Outer half of a robot's wheel gearbox. Datum: output axis, x toward the motor, z = 0 at the joint, z outward. Frame beams limit it to z = 10, except round the two shafts, whose outside gears start at z = 20.8.

- Output gear, nylon with 30% glass: face at z = 7.55 outside 11.8 mm diameter; journal 7.7 mm there, 7.4 at z = 20.5; 35 N sideways at z = 23
- Wheel axle, nylon with 30% glass, 4.8 mm, at (-20, 0)
- 2 mm gear pins to z = 8.75 at (9.97, 4.65), (15.85, -4.65), (25.82, 0); gear tops at 7.55, 4.85, 0.5. The second gear's 16.7 mm wheel reaches z = 0.15
- Inner half's screw bosses, 4.5 mm, 1 mm proud, at (20.4, 15), (9.6, -15), (48, ±15); screws 2.2 × 6.5
- Frame pins, 4.9 mm, at (0, ±15), (30, ±15)
- Motor 20.1 × 15.1 × 25 mm from x = 40, axis on the joint
- Motor's lead: strain relief with a waist 4 mm along the sloping wall and 9 mm across the joint, at (60.5, 17), or (60.5, -17) on the robot's other side

60,000 a year.

The 35 N acts beyond the end of any bearing I can give, so the bearing must reach as far out as it can. Two snouts run to z = 20.5, which is 0.3 mm short of the outside gears. The output journal gets 12.8 mm of length with 0.2 mm of play, its bore tapering with the journal. The axle's bore narrows to 5.0 mm at the outer mouth.

Acetal runs well against plain nylon, so lid and bearings are one moulding with a straight pull and 1.6 mm walls. The glass in these shafts wears acetal faster, and I have no figure for it: both bores must be run under load for the robot's intended life before the mould is ordered. A ring round the journal takes the output gear's thrust, 0.15 mm from its face. Posts with slip holes steady the gear pins' far ends. Each hole is 2.1 mm at the pin's end and widens with its draft toward the mouth, to 2.3 mm in the long post at (25.82, 0). With a mouth of 2.2 mm, that one would narrow to 2.0 mm at the pin's end, which leaves no slip.

The screws are short, so 8 mm towers carry their heads down wells to 2.5 mm above the joint. Recesses in the towers fit over the inner half's bosses. The tower at (9.6, -15) would foul the second gear's teeth, so its foot is cut back 0.5 mm clear of them. Half-cradles close over the motor.

The part in CadQuery (millimetres):

```python
"""Motor lid."""

import math
import cadquery as cq

PITCH = 10
HALF = PITCH / 2
PLAY = 0.05  # by which each face stands inside its cell
HOLE = 5
SEAT = 6.6  # counterbore for a pin's collar or lip
SEAT_DEPTH = 0.9
SOCKET = 8.9  # boss round a pin hole in a panel or case
DRAFT = 0.7
BORE_DRAFT = 0.55  # the least, so that a pin's ribs bear up to the mouths of a beam's hole
WALL = 1.6
RIB = 1.3
AXLE = 4.8  # cross axle
SCREW_HOLE = 2.4
BOSS = 4.5
TOWER = 8
WELL = 5
SPIGOT = 1
SCREW_SEAT = 2.5
LEAD_WAIST = 9, 4  # of the strain relief that is moulded on a motor's lead
DRIVE_TEETH = 12, 20  # on the motor; on the wheel
DRIVE_MODULE = 1.25
MOTOR_OUTLINE = [(-24.8, 3), (-2, 20), (53, 20), (73.6, 14)]
MOTOR_CORNER = 4
MOTOR_FACE = PITCH - PLAY
MOTOR_FLOOR = MOTOR_FACE - WALL
MOTOR_SOCKETS = [(x, y) for x in (0, 30) for y in (-15, 15)]
MOTOR_SCREWS = [(20.4, 15), (9.6, -15), (48, 15), (48, -15)]
WHEEL_BEARING = -DRIVE_MODULE * sum(DRIVE_TEETH) / 2, 0
SNOUT = 20.5  # both bearings stand proud of the base frame, so that the gears clear it
JOURNAL = 7.8
RUN = 0.2  # play of a moulded journal
MODULE = 0.5
PINION_TEETH = 12
WHEEL_TEETH = 32
SHIFT = 0.3
CENTRES = MODULE * (PINION_TEETH + WHEEL_TEETH) / 2
TRAIN_ANGLE = 25
GEAR_PIN = 2, 16
GEAR_BORE = 2.1
GEAR_POST = 4.1
END_PLAY = 0.15
WHEEL_ROOM = 0.5  # round the tips of the second compound gear, where they pass a screw tower of the lid
COMPOUND_HEIGHT = 6.7
CROWN_BACK = -5
CROWN_TOP = 0.5
GEAR_LEVELS = 0.85, -1.85, CROWN_BACK  # undersides, from the output toward the motor; wheels pass 0.7 apart and 0.85 over the crown, against 0.6 of float and tilt
OUTPUT_WHEEL = 3.55, 7.55
OUTPUT_POCKET = 5.9, 2.3  # radius and depth
CAN_AT = 40
CAN = 20.1, 15.1, 25  # size 130: diameter, flats, length
CAN_BOSS = 6.1, 1.5
CRADLES = 42.5, 58
LEAD_AT = 8  # along the sloping wall at the rear


def slope(height, degrees=DRAFT):
    return height * math.tan(math.radians(degrees))


def polar(length, degrees, start=(0, 0)):
    return start[0] + length * math.cos(math.radians(degrees)), start[1] + length * math.sin(math.radians(degrees))


def turned(*points):
    """A body of revolution about Z through (radius, z) points."""
    return cq.Workplane("XZ").polyline(points).close().revolve(360, (0, 0, 0), (0, 1, 0))


def cone(d, root, tip):
    """A drafted round, d across at z = root and narrower toward z = tip."""
    return turned((0, root), (d / 2, root), (d / 2 - slope(abs(tip - root)), tip), (0, tip))


def placed(body, *points):
    """Copies of the body at the points."""
    return cq.Workplane("XY").pushPoints(points).eachpoint(lambda loc: body.val().moved(loc))


def pin_hole(sunk=0.5):
    """The hole through one cell, along Z, counterbored at both ends; the upper counterbore runs on by sunk."""
    step = HALF - SEAT_DEPTH
    lower, upper = [[(HOLE / 2 + slope(step, BORE_DRAFT), way * step), (SEAT / 2, way * step), (SEAT / 2 + slope(end - step), way * end), (0, way * end)]
                    for way, end in ((-1, HALF + 0.5), (1, HALF + sunk))]
    return turned(*reversed(lower), (HOLE / 2, 0), *upper)


def screw_well(depth):
    """What is cut from a tower that stands on the seam z = 0: spigot recess, clearance hole and the well for the head."""
    recess = BOSS / 2 + 0.1
    return turned((0, -0.5), (recess, -0.5), (recess, SPIGOT), (SCREW_HOLE / 2, SPIGOT), (SCREW_HOLE / 2, SCREW_SEAT),
                  (WELL / 2, SCREW_SEAT), (WELL / 2 + slope(depth), depth + 1), (0, depth + 1))


ZIG = polar(CENTRES, TRAIN_ANGLE)
ZAG = ZIG[0] + math.sqrt(CENTRES ** 2 - 4 * ZIG[1] ** 2), -ZIG[1]
GEAR_AXES = ZIG, ZAG, polar(CENTRES, TRAIN_ANGLE, ZAG)
GEAR_TOPS = GEAR_LEVELS[0] + COMPOUND_HEIGHT, GEAR_LEVELS[1] + COMPOUND_HEIGHT, CROWN_TOP
GEAR_PIN_AT = MOTOR_FLOOR + 0.4 - GEAR_PIN[1]


def lead_notch():
    """The notch in the sloping wall where the lead leaves. There is one on each side; the lower one airs the motor."""
    (x0, y0), (x1, y1) = MOTOR_OUTLINE[-2:]
    return (
        cq.Workplane(cq.Plane((x0, y0, 0), (x1 - x0, y1 - y0, 0), (0, 0, 1)))
        .center(LEAD_AT, -WALL / 2)
        .rect(LEAD_WAIST[1] + 0.15, 2 * WALL)
        .extrude(LEAD_WAIST[0] / 2, taper=DRAFT)
    )


def motor_form(inset=0.0):
    points = [(x, -y, 0) for x, y in MOTOR_OUTLINE] + [(x, y, 0) for x, y in reversed(MOTOR_OUTLINE)]
    outline = cq.Wire.makePolygon([cq.Vector(*p) for p in points], close=True)
    outline = outline.fillet2D(MOTOR_CORNER, outline.Vertices())
    if inset:
        outline = outline.offset2D(-inset)[0]
    root = -1 if inset else 0
    form = cq.Workplane("XY").add(outline).toPending().extrude(MOTOR_FACE - inset - root, taper=DRAFT)
    if inset < 1.2:
        form = form.faces(">Z").edges().fillet(1.2 - inset)
    return form.translate((0, 0, root))


def ribs(width, root, *places):
    """Ribs across the lid, drafted from z = root down to the seam."""
    return (
        cq.Workplane("XY")
        .pushPoints([(x, 0) for x in places])
        .rect(RIB, width)
        .extrude(root, taper=DRAFT)
        .mirror("XY")
        .translate((0, 0, root))
    )


def motor_half():
    """What case and lid have alike: shell, pin sockets, wheel bearing, the can's cradle and the lead's notches."""
    root = MOTOR_FLOOR + 0.2
    can = (
        cq.Workplane("YZ", origin=(CAN_AT, 0, 0))
        .circle(CAN[0] / 2 + 0.02)
        .extrude(CAN[2])
        .intersect(cq.Workplane("XY", origin=(CAN_AT, 0, 0)).box(3 * CAN[2], 2 * CAN[0], CAN[1] + 0.04))
    )
    can_boss = cq.Workplane("YZ", origin=(CAN_AT, 0, 0)).circle(CAN_BOSS[0] / 2 + 0.03).extrude(1.5 * CAN[2], both=True)
    cradle = (
        ribs(CAN[0] + 4, root, *CRADLES)
        .union(ribs(CAN_BOSS[0] + 4, root, CAN_AT - RIB / 2, CAN_AT + CAN[2] + END_PLAY + RIB / 2))
        .cut(can)
        .cut(can_boss)
    )
    notch = lead_notch()
    return (
        motor_form()
        .cut(motor_form(WALL))
        .union(cradle)
        .union(placed(cone(SOCKET, root, 0), *MOTOR_SOCKETS, WHEEL_BEARING))
        .cut(placed(pin_hole(), *[(x, y, HALF) for x, y in MOTOR_SOCKETS]))
        .cut(notch)
        .cut(notch.mirror("XZ"))
    )


root = MOTOR_FLOOR + 0.2
lid = (
    motor_half()
    .union(cone(JOURNAL + 3.4, root, SNOUT))
    .union(cone(2 * OUTPUT_POCKET[0] + 1.6, root, OUTPUT_WHEEL[1] + END_PLAY))  # thrust face
    .cut(cone(JOURNAL + RUN, OUTPUT_WHEEL[1] - OUTPUT_POCKET[1], SNOUT))
)
for axis, level in zip(GEAR_AXES, GEAR_TOPS):
    post = cone(GEAR_POST + slope(root - level), root, level + END_PLAY)
    bore = cone(GEAR_BORE + 2 * slope(root - level), level, GEAR_PIN_AT + GEAR_PIN[1] + RUN)  # draft leaves slip at the pin's end
    lid = lid.union(placed(post, axis)).cut(placed(bore, axis))

lid = (
    lid.union(placed(cone(TOWER, root, 0), *MOTOR_SCREWS))
    .cut(placed(screw_well(MOTOR_FACE), *MOTOR_SCREWS))
    .cut(placed(cone(MODULE * (WHEEL_TEETH + 2 - 2 * SHIFT) + 2 * WHEEL_ROOM, 0, SPIGOT), ZAG))
    .union(placed(cone(SOCKET, root, SNOUT), WHEEL_BEARING))
    .cut(placed(cone(AXLE + RUN + 2 * slope(SNOUT), 0, SNOUT), WHEEL_BEARING))
)

result = lid
```
